When an automatic cart touches something, this is what touches first. It spans the cart's full width of 530 at each end, and is pushed in by up to 8 mm to trip a switch. Light springs bring it back, so it shouldn't be heavy.

Two steel pins carry it, 120 to each side of its middle. Each has a 6.9 mm shank that ends in an M5 thread 9 long, and the pins' shoulders set its back face 23.1 from the cart's wall. Bushes stop it at 15.1. People kick it and step on it: 250 N, inward or down, 10 mm from either end, mustn't bend it for good. It is in plain sight, at ankle height, so nothing sharp. We need 800 a year.

A kick at the end acts 135 mm outside the nearer pin: 250 x 135 = 33.8 N m. The weakest section is at the pin's hole, so I size the bar there.

Solid 15.875 square bar in 6061-T6 sees about 70 MPa at the hole when pushed inward, against a yield near 240. It weighs 0.36 kg; in steel it would be about 1 kg for the light springs to push. A tube would have too little wall for the pins' threads and open ends to close.

The holes are blind, so the front stays smooth. They are drilled 12 deep and tapped M5 to 10.5, for the pins' 9. The first 1.5 is opened to 5.1, which takes the run-out of the pin's thread and lets its shoulder seat on the back face.

Stock with 1.5 mm rounded corners needs no work along its length. The sawn ends get a 0.3 edge break, and powder coating finishes it.

The part in CadQuery (millimetres):

```python
"""Bumper bar. Its back is z = 0, and +y is up."""

import cadquery as cq

WIDTH = 530
SIDE = WIDTH / 2
EDGE_BREAK = 0.3  # round both sawn ends
BUMPER_X = 120
BAR, BAR_R = 15.875, 1.5
PIN_THREAD = 5
BAR_TAP_L, BAR_DRILL_L, BAR_RELIEF = 10.5, 12, (5.1, 1.5)  # the relief takes the run-out of the pin's thread
BOTH = (-1, 1)

bumpers = [(i * BUMPER_X, 0) for i in BOTH]

bar = (
    cq.Workplane("XY")
    .box(WIDTH, BAR, BAR, centered=(True, True, False))
    .edges("|X")
    .fillet(BAR_R)
    .faces("<X or >X")
    .edges()
    .chamfer(EDGE_BREAK)
)
bar = (
    bar.copyWorkplane(cq.Workplane("XY"))
    .pushPoints(bumpers)
    .circle(PIN_THREAD / 2)
    .cutBlind(BAR_TAP_L)
    .pushPoints(bumpers)
    .circle(4.2 / 2)
    .cutBlind(BAR_DRILL_L)
    .pushPoints(bumpers)
    .circle(BAR_RELIEF[0] / 2)
    .cutBlind(BAR_RELIEF[1])
)

result = bar
```
